Each jaw of a sack gripper swings on one shaft, which an air cylinder turns through a lever. Distances are from the shaft's middle.

- Two ball bearings, 30 mm bore, from 167 to 180 on either side. Retaining compound holds their inner rings on the shaft.
- Two jaw arms, 15 mm thick, centred at ±189.5. An 8 mm pin crosses shaft and arm there.
- A lever hub from 86.5 to 136.5 on one side, with a key 8 × 7 × 50 sunk 4 mm. The hub can't be slid on over a fitted key. An M6 set screw in the hub bears on the key and keeps it in place.
- Seen from the lever's end, the cross pins lie 100° anticlockwise from the key.
- The cylinder pushes with 3,016 N at 114 and twists the shaft with up to 241 N m when the jaw stalls.
- Dust, many cycles a day.

600 shafts a year.

Bearings, arms and lever all take 30 mm, so the shaft is one plain diameter, 29.96, and 401 long. Bright 42CrMo4 bar then needs only facing, chamfers, milling, drilling and a final grind after tempering.

A stalled jaw twists it with up to 241,000 / 5,301 = 45 MPa. Between the bearings the push bends it with 3,016 × 59.5 × 287.5 / 347 = 149 N m, or 56 MPa on the full section. The keyseat and the pin holes raise this locally, so mild steel would leave little for fatigue.

The keyseat is 110 long, over twice the key. The key is laid in beside the hub and pushed under it, which makes it possible to fit the lever between the bearings. It is 4 deep.

The two 8 mm cross holes lie in the arms' mid-planes. They sit outside the bearings, where the push bends the shaft least.

The part in OpenSCAD (millimetres):

```openscad
/* Jaw shaft. */

$fn = 96;

TOP_PLATE = [430, 360, 20];
JAW_SHAFT_D = 30;
JAW_PLATE = 15;
JAW_ARM_AT = TOP_PLATE[1] / 2 + 2 + JAW_PLATE / 2;
LEVER_SHUT = 80;
CYLINDER_AT = -114;
CYLINDER_EYE = 25;
LEVER_AT = CYLINDER_AT + (CYLINDER_EYE + JAW_PLATE) / 2;
LEVER_HUB = [56, 50];
LEVER_KEY_WIDE = 8;
LEVER_KEY_SUNK = 4;
KEY_SIDE = LEVER_SHUT + 180;
LEVER_FACE = LEVER_AT + JAW_PLATE / 2;
KEYSEAT = [2 * LEVER_HUB[1] + LEVER_KEY_WIDE + 2, LEVER_KEY_WIDE];  // the key is laid in beside the hub, and pushed under it
KEYSEAT_CORNER = 3.9;
SHAFT_D = JAW_SHAFT_D - 0.04;
SHAFT_END = JAW_ARM_AT + 11;
LEAD = 1;
SPRING_PIN_D = 8;  // nominal diameter: that of the drilled hole
OVER = 1;

/* A round or an oblong sketch. */
module patch(size, corner) {
    offset(r = corner)
        square([size[0] - 2 * corner, size[1] - 2 * corner], center = true);
}

/* A round bar along z with both ends chamfered. */
module turned(d, end, lead) {
    r = d / 2;
    rotate_extrude()
        polygon([
            [0, -end], [r - lead, -end], [r, -end + lead],
            [r, end - lead], [r - lead, end], [0, end]
        ]);
}

module keyseat() {
    translate([JAW_SHAFT_D / 2 - LEVER_KEY_SUNK, 0, -LEVER_FACE - 1])
        rotate([0, 90, 0])
            linear_extrude(LEVER_KEY_SUNK)
                patch(KEYSEAT, KEYSEAT_CORNER);
}

module jaw_shaft_holes() {
    rotate([0, 0, -KEY_SIDE])
        for (z = [-JAW_ARM_AT, JAW_ARM_AT])
            translate([JAW_SHAFT_D / 2 + OVER, 0, z])
                rotate([0, -90, 0])
                    cylinder(d = SPRING_PIN_D, h = JAW_SHAFT_D + 3 + OVER);
}

difference() {
    turned(SHAFT_D, SHAFT_END, LEAD);
    keyseat();
    jaw_shaft_holes();
}
```
